Two sensor cables on a forklift mast run up from a fixed clamp to a moving pulley. Design the stand for that clamp.

It stands on the flat top of a 25 mm steel cross tie. Datum: the cables' vertical line, x across the truck, y forward, z from the tie's top. The tie reaches from y −40 to y 43. The cables come round its rear edge, where a loop holds them at y −50, 12.5 mm below the tie's top, and have to bend into the vertical line before they enter the clamp.

The clamp is a plastic block 37 wide, 30 high and 27 thick, with an upright bore in the middle of its thickness and two M6 screws 20 apart. A chain anchor's nut begins at x 43. With the mast lowered, the pulley, 168 mm across and 22 wide, stands right above the tie at x 0, its axle at y 71 and z 157. The cables pull upward with at most 38 N. Painted with the mast, 300 a year.

With 38 N to hold, strength hardly matters; position does. The clamp is 27 mm thick with its bore in the middle, so the stand's rear face must be 13.5 mm ahead of the cables' line. A plain upright bar there keeps the space behind it free for the cables.

I use 40 × 6 mm flat bar, sawn 85 mm long. It is 3 mm wider than the clamp and ends 23 mm short of the anchor nut. Its upper front edge clears the lowered pulley's rim by 4.5 mm, so the bar must not be made longer. Two M6 threads at 67 mm height carry the clamp, whose lower edge is then 52 mm above the tie. Over that height and the 12.5 mm below it the cables make their 50 mm sidestep from the loop into the bore.

Six millimetres gives six turns of M6 thread, enough for a clamp screw, and welds easily to the thick tie. S235 bar needs only a saw, a drill and a tap. There is no bend and no foot, because the weld replaces both.

The model, in build123d:

```python
"""Cable bar. The origin is the middle of its lower end, 16.5 mm ahead of the cables' line."""

import math
from build123d import *

CLAMP_DROP = 18
MAST_CLAMP = (10, 37, 27, 20)  # DIN 3015; it squeezes both cables by a tenth, and so holds them against their pull
CABLE_BAR = (40, 6)
CABLE_BAR_H = 85
X, Y, Z = Vector(1, 0, 0), Vector(0, 1, 0), Vector(0, 0, 1)
SIDES = (-1, 1)  # left, right
ADD = Mode.ADD
CUT = Mode.SUBTRACT


def two(w, h, at=(0, 0)):
    return [(at[0] + a * w / 2, at[1] + a * h / 2) for a in SIDES]


def outline(*corners):
    """A sketch through corners (u, v), or (u, v, radius) where they are rounded."""
    points, turns = [Vector(*c[:2]) for c in corners], []
    for k, (corner, here) in enumerate(zip(corners, points)):
        back, on_ = (points[k - 1] - here).normalized(), (points[(k + 1) % len(points)] - here).normalized()
        r, half = sum(corner[2:]), math.radians(back.get_angle(on_) / 2)
        crest = here + (back + on_).normalized() * (r / math.sin(half) - r) if r else None
        turns.append((here + back * r / math.tan(half), crest, here + on_ * r / math.tan(half)))
    with BuildSketch(mode=Mode.PRIVATE) as sketch:
        with BuildLine():
            for (start, crest, finish), following in zip(turns, turns[1:] + turns[:1]):
                if crest is not None:
                    ThreePointArc(start, crest, finish)
                if (following[0] - finish).length > 1e-4:
                    Line(finish, following[0])
        make_face()
    return sketch.sketch


def span(u0, u1, v0, v1, r=0):
    return outline((u0, v0, r), (u1, v0, r), (u1, v1, r), (u0, v1, r))


def rect(w, h, r=0, at=(0, 0)):
    return span(at[0] - w / 2, at[0] + w / 2, at[1] - h / 2, at[1] + h / 2, r)


def pad(sketch, axis, start, finish, mode=ADD):
    """Extrudes a sketch along x (sketched in y, z), y (in x, z) or z (in x, y)."""
    plane, way = {"x": (Plane.YZ, X), "y": (Plane.XZ, Y), "z": (Plane.XY, Z)}[axis]
    extrude(sketch.moved(Location(way * start) * plane.location), amount=finish - start, dir=way, mode=mode)


def boss(d, axis, start, finish, spots=((0, 0),), mode=ADD):
    with BuildSketch(mode=Mode.PRIVATE) as circles:
        with Locations(*spots):
            Circle(d / 2)
    pad(circles.sketch, axis, start, finish, mode)


def holes(d, axis, start, finish, spots=((0, 0),)):
    boss(d, axis, start, finish, spots, CUT)


with BuildPart() as p:
    pad(rect(*CABLE_BAR), "z", 0, CABLE_BAR_H)
    holes(6, "y", -CABLE_BAR[1], CABLE_BAR[1], two(MAST_CLAMP[3], 0, (0, CABLE_BAR_H - CLAMP_DROP)))

result = p.part
```
